A pair of angular contact bearings carries the thrust of a ball screw. This part holds their outer rings, 62 outside, back against a shoulder, and takes the whole load when the cylinder pulls: 7,800 N.

Take the front face of the bearings as datum and count forward, in mm. The aluminium block round it is threaded M70 x 1.5 up to 8. A fixed tube with a 71 bore begins at 10, and the part and its tool must go in through it. Two things spin inside at 3,350 rpm: a hub lip 55 across from 1 to 2.6, and a rotor tube 57 across from 2.6 forward. Neither may touch. The bearing's outer ring is open to 55.3 at this face.

The place is dry and reaches 100 °C. Order quantity is 600 a year.

A threaded ring does this in the least length. I turn it from C45 tube, 8 long, with M70 x 1.5 over the whole rim and 1 mm chamfers, which leaves 6 mm of full thread. At 7,800 N the thread sees about 12 MPa in shear.

The bore has two steps. It is 58 over most of the length, 0.5 clear of the rotor tube. The last 2 mm at the bearing close in to 56, 0.5 clear of the hub lip. That step widens the contact on the outer ring to about 400 mm² inside its chamfer, so 19 MPa.

The tube leaves no room for a hook spanner on the rim. Four holes, 3 wide and 3 deep on a 63 circle in the front face, take a pin spanner instead. They are drilled in a jig, and the ring is blackened.

Aluminium grows more than steel: by 100 °C, about 0.03 mm more over the 32 mm of the two bearings. The clamp can then go slack, and the screw can shift that much when the load reverses. A ring that backed off 0.6 would touch the end of the rotor tube, so it goes in with threadlocker good for 150 °C.

The part in build123d (millimetres):

```python
"""Bearing retainer. z = 0 is its front face, 8 forward of the bearings; z runs back toward them."""

import math
from build123d import *

RETAINER_THREAD, RETAINER_L, RETAINER_BORE, RETAINER_LIP, RETAINER_CIRCLE, ABUTMENT_D = 70, 8, 58, 2, 63, 56
PIN_HOLE, PIN_HOLE_DEEP = 3, 3  # for pin spanners
LOW = (Align.CENTER, Align.CENTER, Align.MIN)
CUT = Mode.SUBTRACT


def polar(radius, angle):
    return radius * math.cos(math.radians(angle)), radius * math.sin(math.radians(angle))


def rounds(z, *steps, mode=Mode.ADD):
    """Cylinders on the z axis, one after the other from z; each step is (diameter, z of its end)."""
    for d, end in steps:
        with Locations((0, 0, min(z, end))):
            Cylinder(d / 2, abs(end - z), align=LOW, mode=mode)
        z = end


def bevel(size, *rims):
    """Chamfers the round edges (diameter, z) on the z axis."""
    circles = edges().filter_by(GeomType.CIRCLE)
    chamfer([e for e in circles for d, z in rims if abs(2 * e.radius - d) + (e.arc_center - Vector(0, 0, z)).length < 0.2], size)


def holes(places, z, d, deep):
    """Holes along the axis from the face at z; a negative depth goes toward the front."""
    with Locations(*[(x, y, z + deep / 2) for x, y in places]):
        Cylinder(d / 2, abs(deep), mode=CUT)


def pin_holes(circle):
    return [polar(circle / 2, a) for a in (0, 90, 180, 270)]


def ring(outer, inner, length):
    with BuildPart() as part:
        rounds(0, (outer, length))
        rounds(0, (inner, length), mode=CUT)
    return part.part


with BuildPart() as retainer:
    add(ring(RETAINER_THREAD, ABUTMENT_D, RETAINER_L))
    rounds(0, (RETAINER_BORE, RETAINER_L - RETAINER_LIP), mode=CUT)
    bevel(1, (RETAINER_THREAD, 0), (RETAINER_THREAD, RETAINER_L))
    holes(pin_holes(RETAINER_CIRCLE), 0, PIN_HOLE, PIN_HOLE_DEEP)

result = retainer.part
```
